This trough is the body of a carton gripper, 500 a year, and hands the pull of a 90 kg row to a lid that closes it 92 mm above its underside. From the middle of that underside, Y lengthwise, foam strips below form 56 suction cells in four rows at X ±45 and ±135 mm, fourteen to a row at 78 mm pitch; each cell must draw air from a shallow chamber above the floor, and an uncovered one may leak at most 15 l/min at 60 kPa of vacuum. Three supports 20 mm wide tie the floor to the chamber's roof at X −90, 0 and 90, end plates 351.4 mm wide stand at Y ±558 to ±562, the lid is 370 by 1,140 mm, and two fittings with 28 mm spigots enter the sides at Y −500, 68 mm up.

Every seam can leak, so I fold floor and both long walls from one sheet and leave ends, lid and fittings to be welded. 5052-H32 bends without cracking and welds well.

The trough is 360 mm wide and 1,130 mm long, which covers the end plates by 3 mm for a fillet weld. With supports every 90 mm, 60 kPa bends the 4 mm floor with 0.06 × 90² / (2 × 4²) = 15 MPa. Across the full 352 mm it would be over 230 MPa, so the floor relies on those supports.

Each cell gets one 1.3 mm hole, so that open cells do not rob the covered ones. At 60 kPa the air in it reaches the speed of sound, which passes 0.2 l/s per mm², and a hole through 4 mm of sheet has a discharge coefficient of about 0.8: 1.33 × 0.2 × 0.8 = 0.21 l/s, or 13 l/min. A 1.5 mm hole would pass 1.77 × 0.2 × 0.8 = 0.28 l/s, or 17 l/min, which is 2 l/min more than allowed. The 56 holes are drilled in a jig after folding. Two 28.3 mm openings in the walls take the fittings. The trough's ends stay within reach of hands, so its cut edges are brushed to 0.3 mm.

CAD program (CadQuery, mm):

```python
"""Vacuum box."""

import cadquery as cq

SHEET_BREAK = 0.3
BOX_W = 360
BOX_L = 1140
BOX_H = 92
FOAM_PITCH = 90
SUCTION_PITCH = 78
SUCTION_ROWS = 14

BOX_T = 4
PORT_D = 28.3
RESTRICTOR = 1.3  # an open cell leaks 13 l/min at 60 kPa of vacuum

# folded channel, open at the top and at both ends
cavity = (
    cq.Workplane("XY", origin=(0, 0, BOX_T))
    .box(BOX_W - 2 * BOX_T, BOX_L - 10, BOX_H - BOX_T, centered=(True, True, False))
    .edges("|Y and <Z")
    .fillet(BOX_T)
)
piece = (
    cq.Workplane("XY")
    .box(BOX_W, BOX_L - 10, BOX_H, centered=(True, True, False))
    .edges("|Y and <Z")
    .fillet(2 * BOX_T)
    .cut(cavity)
)

# cut edges of the sheet, broken on both faces
piece = piece.edges("(<Y or >Y or >Z) and (not (>Z and |X))").chamfer(SHEET_BREAK)

# a port in each side wall
ports = cq.Workplane("YZ", origin=(0, -500, 68)).circle(PORT_D / 2).extrude(BOX_W / 2 + 1, both=True)
piece = piece.cut(ports).edges(cq.selectors.RadiusNthSelector(-1)).chamfer(SHEET_BREAK)

# smaller holes, here those that pass the air, keep their square edge
suction = (
    cq.Workplane("XY", origin=(0, 0, -1))
    .rarray(FOAM_PITCH, SUCTION_PITCH, 4, SUCTION_ROWS)
    .circle(RESTRICTOR / 2)
    .extrude(BOX_T + 2)
)
result = piece.cut(suction)
```
